The soft running surface of a mecanum wheel's roller is wanted in 72,000 pieces a year.

It sits on a hard PA6 core, 37 mm long, 9.2 mm across in the middle and tapering evenly to 8.4 mm at the ends. The core's ends must stay bare for at least 1 mm, as they rub on the hub.

Nine rollers stand round each wheel. Their axes pass 32.3 mm from the wheel's axis, at 45° to it, and together they must roll like one cylinder of 40 mm radius.

One roller at a time may carry 66 N. It must grip vinyl and carpet indoors, and never work loose from the core.

TPU grips the floor, resists wear and can be moulded straight over the finished core, so no separate bonding step is needed. The core's bare ends, 1.25 mm each, locate it in the mould.

The outline follows from the wheel. In the middle the radius is 40 - 32.3 = 7.7 mm. Toward the ends the roller must thin to keep inside the 40 mm cylinder; an arc down to 5.6 mm at 17.25 mm from the middle follows it within 0.1 mm.

The tread is 34.5 mm long. At that length each roller hands over to the next with hardly a dip.

Inside, it takes the core's shape, narrowest at the ends, so it is locked both ways even if the bond fails. It is 3.1 mm thick in the middle and 1.4 mm at the ends, whose outer edges are rounded by 0.5 mm.

The model, in FreeCAD:

```python
"""Roller tread. Its barrel fills the wheel's round outline."""

import FreeCAD as App
import Part
from FreeCAD import Vector

ROLLER_R, TREAD_END_R, TREAD_L = 7.7, 5.6, 34.5
CORE_L, CORE_END_R = 37, 4.2
CORE_MID_R = 4.6

end = TREAD_L / 2
barrel = Part.Arc(Vector(TREAD_END_R, 0, -end), Vector(ROLLER_R, 0, 0), Vector(TREAD_END_R, 0, end)).toShape()
seat = CORE_MID_R - (CORE_MID_R - CORE_END_R) * TREAD_L / CORE_L
bore = Part.makePolygon([
    Vector(TREAD_END_R, 0, end),
    Vector(seat, 0, end),
    Vector(CORE_MID_R, 0, 0),
    Vector(seat, 0, -end),
    Vector(TREAD_END_R, 0, -end),
])
profile = Part.Face(Part.Wire([barrel] + bore.Edges))
tread = profile.revolve(Vector(0, 0, 0), Vector(0, 0, 1), 360)

rims = [e for e in tread.Edges if isinstance(e.Curve, Part.Circle) and abs(e.Curve.Radius - TREAD_END_R) < 0.01]
tread = tread.makeFillet(0.5, rims)

result = tread
Part.show(result)
```
